- What it is for: the bottom half of a toy drone's pod. The drone stands on it, and it houses cell and camera.
- Datum: the drone's vertical axis at the floor; the camera looks along −y.
- Upper half: meets at z 9.1, radius 26.9. Screws 1.4 × 4 from below at (±23, 0), (0, 23), (±5, −19.5).
- Cell: 32 × 20 × 7.5, centred at (−3, −0.25), underside z 3.1, with 1.4 of squeezed foam above. Its mated plugs, 11 × 6.2 × 4, lie over it at z 12.9; 1.6 mm leads go up.
- Door below: 40.2 × 22, with a tongue to y −16.2 and a tab to y 19.4. The tongue hooks over the shell's floor; a latch, 9 wide and up to z 6.2, snaps in and catches on the floor at y 13.35. Its M1.6 screw comes up at (0, 15.9), thread at z 6.3 to 8.8, and is undone for every charge.
- Camera: 6 × 6 body, y −24.1 to −21.5, centred on the joint, behind an oval bezel 8.8 × 6.8. Four lights, 16.4 × 4.4, sit on the joint at the diagonals, the backs of their boards 22.6 from the axis. The socket for their leads, 7 × 4.2 × 4, is glued in, centred at (−8.5, 13.75, 11.6).
- Wi-Fi module: 22 × 16, taped flat above the cell, centred at (0, −6), underside z 14.
- The upper half leaves room to z 16.3 at 14 from the axis, and less further out. The cell needs cooling air.
- 100,000 a year.

The shell has to be feet, battery box and half a housing at once, so it is one injection moulding in ABS with 1 mm outer walls. The camera stands on two ribs 0.6 mm thick, at x ±2: a solid seat would make one block with the wall behind it, 6.6 × 3.3 mm and about 3 mm high, which would sink and slow the cycle. Between the ribs, a front foot's hollow that ended flat at z 3.25 would leave only 0.3 mm of floor at y −21.5, where the floor's top is at z 3.57. So the hollow's end slopes with the floor's underside, from z 2.5 at y −21.5 to z 4.3 at y −24.5, which keeps the floor 1 mm thick.

Four hollow feet, 4.9 mm across, stand 23 mm from the centre. Three of them lie under the given screw points, so the screw heads disappear up inside them. The front foot is blind, because the camera is above it; two separate wells beside it take the front screws.

The battery bay is 38.8 × 21 mm, longer than the cell so that its leads can turn. The roof at 12 mm backs the foam. A nest moulded over the cell holds the mated plugs, and openings in the roof pass leads and air. A post hangs from the roof at the cell's lead end and keeps it off the leads.

Plastic threads would strip with frequent opening, so the door's screw gets a brass insert, set hot in a 2.6 mm hole on a bridge between bay and rear foot. Three short lips, 0.8 mm high, centre the upper half.

CAD program (CadQuery, mm):

```python
"""Lower shell."""

import math
import cadquery as cq

ARM_TURN = 45  # from the camera's line to the lights
WALL, DRAFT, SEAM = 1.0, 1.0, 0.15
CLEAR = 1.6
COUNTERBORE = 3.0
BOSS = 3.2
INSERT_HOLE, INSERT_L, INSERT_Z = 2.6, 3, 6.4  # the hole for a heat-set insert M1.6, whose knurls stand over that size
POD_R, POD_SEAM_Z = 26.9, 9.1
FIELD_Z, FIELD_R, BELLY_R, BELLY_Z = 0.3, 15.4, 16, 1.45
GROOVE_R, GROOVE_Z, GROOVE_OUT = (16, 16.4), 1.85, 17.4  # rings the raised field
FOOT_AT, FOOT_D, FOOT_MOUTH, FOOT_BLEND, POST_D = 23, 4.9, 3.7, 0.8, 4.9
FRONT_SCREW = (5, -19.5)
POD_SCREWS = [(FOOT_AT, 0), (0, FOOT_AT), (-FOOT_AT, 0), FRONT_SCREW, (-FRONT_SCREW[0], FRONT_SCREW[1])]
LIP_R, LIP_T, LIP_H, LIP_ARC = 24.8, 1.05, 0.8, 40
DOOR, DOOR_CORNER, TONGUE_W, TONGUE_R = (40.2, 22), 1.2, 10.8, 16.2
LOOP_W = 9
LOOP_GAP = 2.2
TAB_W = 7.2
TAB_END = 19.4
DOOR_SCREW_Y = 15.9
CATCH_Y = DOOR[1] / 2 + LOOP_GAP + SEAM
BAY, BAY_WALL, BAY_OUT, BAY_ROOF_Z, BAY_ROOF_T = (38.8, 21), 1.1, (42, 23.8), 12, 1.0
CELL = (32, 20, 7.5)
CELL_X = -3
SOCKET = (6, 6.2, 4)
PLUG_GRIP = 5
PLUG_AT = (4, 6.8, 12.9)
NEST_LIP = 1.0
NEST_PLAY = 0.2
CELL_STOP, CELL_STOP_Y, CELL_STOP_Z = (1.1, 4), -3.5, 7  # a post from the roof keeps the cell off its leads
TROUGH_FROM, TROUGH_END, BAY_VENT_X, BAY_VENT = -10, (12, -1), -15, (7, 19)  # the roof is open along their leads, and for cooling
LENS_L = 16.4
LENS_H = 4.4
LENS_BACK = 24.9
LED_BOARD_X = 22.6
LAMP_SOCKET = (7, 4.2, 4)
LAMP_SOCKET_AT = (-5, BAY[1] / 2 + BAY_WALL + LAMP_SOCKET[1] / 2 + 0.05, 11.6)
BEZEL = (8.8, 6.8)
BEZEL_BACK = 24.1
CAMERA = (6, 2.6, 6)
SEAT_RIB_X, SEAT_RIB_W = 2, 0.6  # the camera stands on two ribs, thin enough not to sink


def tan(angle):
    return math.tan(math.radians(angle))


def rounded(width, height, corner=0):
    sketch = cq.Sketch().rect(width, height)
    return sketch.vertices().fillet(corner) if corner else sketch


def post(at, d, z0, z1, draft=DRAFT):
    """A round post or hole, d across at z0, that narrows toward z1."""
    height = abs(z1 - z0)
    cone = cq.Solid.makeCone(d / 2, d / 2 - height * tan(draft), height, cq.Vector(*at, z0), cq.Vector(0, 0, z1 - z0))
    return cq.Workplane(obj=cone)


def pad(at, size, z0, z1, draft=DRAFT, corner=0):
    """A rectangular rib or pocket, of that size at z0, that narrows toward z1."""
    less = abs(z1 - z0) * tan(draft)
    start = rounded(size[0], size[1], corner)
    end = rounded(size[0] - 2 * less, size[1] - 2 * less, corner - less if corner else 0)
    return (
        cq.Workplane("XY", origin=(at[0], at[1], z0))
        .placeSketch(start, end.moved(cq.Location(cq.Vector(0, 0, z1 - z0))))
        .loft(ruled=True)
    )


def four(shape, start=0, count=4):
    turned = [shape.rotate((0, 0, 0), (0, 0, 1), start + 90 * k).val() for k in range(count)]
    return cq.Workplane("XY").newObject(turned)


def belly(inset=0.0, top=POD_SEAM_Z):
    """The lower half of the pod, that far inside the outer face, carried on to the height top."""
    a, b = POD_R - BELLY_R - inset, POD_SEAM_Z - BELLY_Z - inset
    start = -math.degrees(math.acos((GROOVE_OUT + 0.12 * inset - BELLY_R) / a))
    groove = [(FIELD_R - 0.68 * inset, FIELD_Z + inset), (GROOVE_R[0] - 0.68 * inset, GROOVE_Z + inset), (GROOVE_R[1] + 0.16 * inset, GROOVE_Z + inset)]
    above = [(POD_R - inset, top)] if top > POD_SEAM_Z else []
    return (
        cq.Workplane("XZ")
        .moveTo(BELLY_R, POD_SEAM_Z)
        .ellipseArc(a, b, 360 + start, 360, startAtCurrent=False)
        .polyline([*above, (0, top), (0, FIELD_Z + inset), *groove], includeCurrent=True)
        .close()
        .revolve(360, (0, 0, 0), (0, 1, 0))
        .rotate((0, 0, 0), (0, 0, 1), 115)
    )


def lens_windows():
    """Windows for the four lenses, half in each shell."""
    lens = (
        cq.Workplane("YZ", origin=(LENS_BACK - 2, 0, POD_SEAM_Z))
        .slot2D(LENS_L + 0.1, LENS_H + 0.1)
        .extrude(6)
    )
    return four(lens, ARM_TURN)


def bezel_window():
    """Window for the bezel, half in each shell."""
    return (
        cq.Workplane("XZ", origin=(0, -BEZEL_BACK + 0.6, POD_SEAM_Z))
        .ellipse(BEZEL[0] / 2 + 0.05, BEZEL[1] / 2 + 0.05)
        .extrude(6)
    )


def foot_hollow():
    """The hollow of the blind foot under the camera; it ends along the floor's underside, so that the floor keeps its thickness."""
    return post((0, -FOOT_AT), COUNTERBORE + 0.05, 0, POD_SEAM_Z - WALL, 0.6).cut(belly())


def door_plan(grow, height):
    tongue = (
        cq.Workplane("XY", origin=(0, 0, -1))
        .circle(TONGUE_R + grow)
        .extrude(height)
        .intersect(
            cq.Workplane("XY", origin=(0, -(TONGUE_R + 1) / 2, -1))
            .rect(TONGUE_W + 2 * grow, TONGUE_R + 1)
            .extrude(height)
        )
    )
    door = (
        cq.Workplane("XY", origin=(0, 0, -1))
        .placeSketch(rounded(DOOR[0] + 2 * grow, DOOR[1] + 2 * grow, DOOR_CORNER + grow))
        .extrude(height)
    )
    tab = (
        cq.Workplane("XY", origin=(0, (DOOR[1] / 2 + TAB_END) / 2 - 2, -1))
        .placeSketch(rounded(TAB_W + 2 * grow, TAB_END - DOOR[1] / 2 + 4 + 2 * grow, 1.6 + grow))
        .extrude(height)
    )
    edge_y = -DOOR[1] / 2 - grow
    return (
        door.union(tongue)
        .union(tab)
        .edges("|Z")
        .edges(cq.selectors.BoxSelector((-TONGUE_W, edge_y - 0.01, -1), (TONGUE_W, edge_y + 0.01, height)))
        .fillet(1 - grow)
    )


def door_recess():
    return door_plan(SEAM, 8).cut(belly(WALL))


def loop_room():
    """Room in the lower shell for the door's latch and its tab."""
    front = DOOR[1] / 2 - WALL - 0.4
    latch = pad((0, (front + CATCH_Y) / 2), (LOOP_W + 0.6, CATCH_Y - front), FIELD_Z - 0.1, INSERT_Z, 0.6)
    tab = pad((0, (front + TAB_END) / 2), (TAB_W + 2 * SEAM - 0.04, TAB_END + 2 * SEAM - 0.04 - front), 0, INSERT_Z, 0.6, 1.7)
    return latch.union(tab)


def bay(wall=0.0, roof=0.0):
    return pad((0, 0), (BAY[0] + 2 * wall + 0.2, BAY[1] + 2 * wall + 0.2), 0, BAY_ROOF_Z + roof, 0.6, 1.2 + wall)


def nest(grow=0.0, longer=0.0):
    """The room of the mated battery plug and socket, open toward the cell."""
    length, top = SOCKET[0] + PLUG_GRIP + 2 * (NEST_PLAY + longer), PLUG_AT[2] + SOCKET[2] / 2 + NEST_PLAY
    return pad((PLUG_AT[0] + (PLUG_GRIP - SOCKET[0]) / 2, PLUG_AT[1]), (length + 0.06, SOCKET[1] + 2 * (NEST_PLAY + grow) + 0.06), BAY_ROOF_Z, top + grow, 0.6)


def nest_ends():
    """Both ends of the nest are open for the leads, between lips."""
    leads = pad(PLUG_AT[:2], (4 * SOCKET[0], SOCKET[1] + 2 * (NEST_PLAY - NEST_LIP)), BAY_ROOF_Z, PLUG_AT[2] + SOCKET[2] / 2 + NEST_PLAY, 0.6)
    return leads.intersect(nest(0, WALL + 0.1))


def make_inside():
    inside = pad((0, 0), (BAY_OUT[0] + 0.2, BAY_OUT[1] + 0.2), 0, INSERT_Z, 0.6, 2.6)  # frames the door's opening
    inside = inside.cut(belly(2 * WALL))
    inside = inside.union(bay(BAY_WALL, BAY_ROOF_T))
    inside = inside.union(pad((0, 0), (2 * FOOT_AT, BOSS + 0.6), 0, POD_SEAM_Z))  # ties the side posts to the bay
    for at in POD_SCREWS:
        inside = inside.union(post(at, POST_D + 0.25, 0, POD_SEAM_Z, 0.6))
    inside = inside.union(pad((0, (DOOR[1] / 2 + FOOT_AT) / 2), (2 * WALL, FOOT_AT - DOOR[1] / 2), 0, POD_SEAM_Z, 0.6))  # a bridge carries the insert
    inside = inside.union(post((0, DOOR_SCREW_Y), 2 * INSERT_HOLE + 0.1, INSERT_Z, INSERT_Z + INSERT_L))
    inside = inside.union(pad((LAMP_SOCKET_AT[0] - LAMP_SOCKET[0] / 2, LAMP_SOCKET_AT[1] - 1), (WALL + 0.4, LAMP_SOCKET[1]), 0, LAMP_SOCKET_AT[2] - LAMP_SOCKET[2] / 2, 0.6))
    inside = inside.union(four(pad((LED_BOARD_X - 1, 0), (2, WALL + 0.3), 0, POD_SEAM_Z + 1, 0.6), ARM_TURN))  # behind the LED boards
    camera_back = -BEZEL_BACK + CAMERA[1]
    inside = inside.union(pad((0, camera_back + 0.65), (CAMERA[0] + 0.6, 1.3), 0, POD_SEAM_Z + 1, 0.6))
    for x in (SEAT_RIB_X, -SEAT_RIB_X):
        inside = inside.union(pad((x, camera_back - 0.9), (SEAT_RIB_W + 0.1, 2.2), 0, POD_SEAM_Z - CAMERA[2] / 2, 0.6))
    return inside.intersect(belly(WALL / 2, BAY_ROOF_Z + BAY_ROOF_T + 1))


def make_lower_shell():
    lip = (  # locates the upper shell
        cq.Workplane("XZ")
        .polyline([
            (LIP_R - 0.06, POD_SEAM_Z - 3.3), (LIP_R + LIP_T + 0.5, POD_SEAM_Z - 0.8), (LIP_R + LIP_T + 0.5, POD_SEAM_Z), (LIP_R + LIP_T, POD_SEAM_Z),
            (LIP_R + LIP_T - 0.05, POD_SEAM_Z + LIP_H), (LIP_R + 0.02, POD_SEAM_Z + LIP_H),
        ])
        .close()
        .revolve(LIP_ARC, (0, 0, 0), (0, 1, 0))
    )

    shell = (
        belly()
        .union(four(post((FOOT_AT, 0), FOOT_D + 0.12, POD_SEAM_Z - 3.3, 0, 0.6)))
        .edges("%BSPLINE")
        .fillet(FOOT_BLEND)
        .cut(belly(WALL, POD_SEAM_Z + 1))
        .cut(lens_windows())
        .cut(bezel_window())
        .union(make_inside())
        .union(four(lip, -LIP_ARC / 2, 3))
    )
    for room in (door_recess(), bay(), loop_room()):
        shell = shell.cut(room)

    # the battery leads and cooling air pass the roof
    (x, y), side = TROUGH_END, PLUG_AT[1] - SOCKET[1] / 2 - NEST_PLAY - 0.03
    far_x, far_y = BAY[0] / 2 - 0.3, 2 * PLUG_AT[1] - side
    trough = (
        cq.Workplane("XY", origin=(0, 0, BAY_ROOF_Z - 0.01))
        .polyline([(TROUGH_FROM, side), (x, side), (x, y), (far_x, y), (far_x, far_y), (TROUGH_FROM, far_y)])
        .close()
        .extrude(BAY_ROOF_T + 0.02)
        .edges("|Z")
        .fillet(1.2)
    )
    vent = (
        cq.Workplane("XY", origin=(BAY_VENT_X, 0, BAY_ROOF_Z - 0.01))
        .placeSketch(rounded(*BAY_VENT, 1.2))
        .extrude(BAY_ROOF_T + 0.02)
    )
    shell = shell.cut(trough).cut(vent)

    shell = shell.union(nest(WALL, WALL))
    shell = shell.union(pad((CELL_X + CELL[0] / 2 + NEST_PLAY + CELL_STOP[0] / 2, CELL_STOP_Y), [side + 0.1 for side in CELL_STOP], BAY_ROOF_Z + 0.1, CELL_STOP_Z, 0.6))
    for room in (nest(), nest_ends()):
        shell = shell.cut(room)

    for at in POD_SCREWS:
        shell = shell.cut(post(at, COUNTERBORE + 0.05, 0, POD_SEAM_Z - WALL, 0.6))
        shell = shell.cut(cq.Workplane("XY", origin=(*at, POD_SEAM_Z - WALL)).circle(CLEAR / 2).extrude(WALL))
    shell = shell.cut(foot_hollow())
    shell = shell.cut(four(post((FOOT_AT, 0), FOOT_MOUTH, 0, 0.7, 30)))
    return shell.cut(cq.Workplane("XY", origin=(0, DOOR_SCREW_Y, INSERT_Z)).circle(INSERT_HOLE / 2).extrude(INSERT_L))


result = make_lower_shell()
```
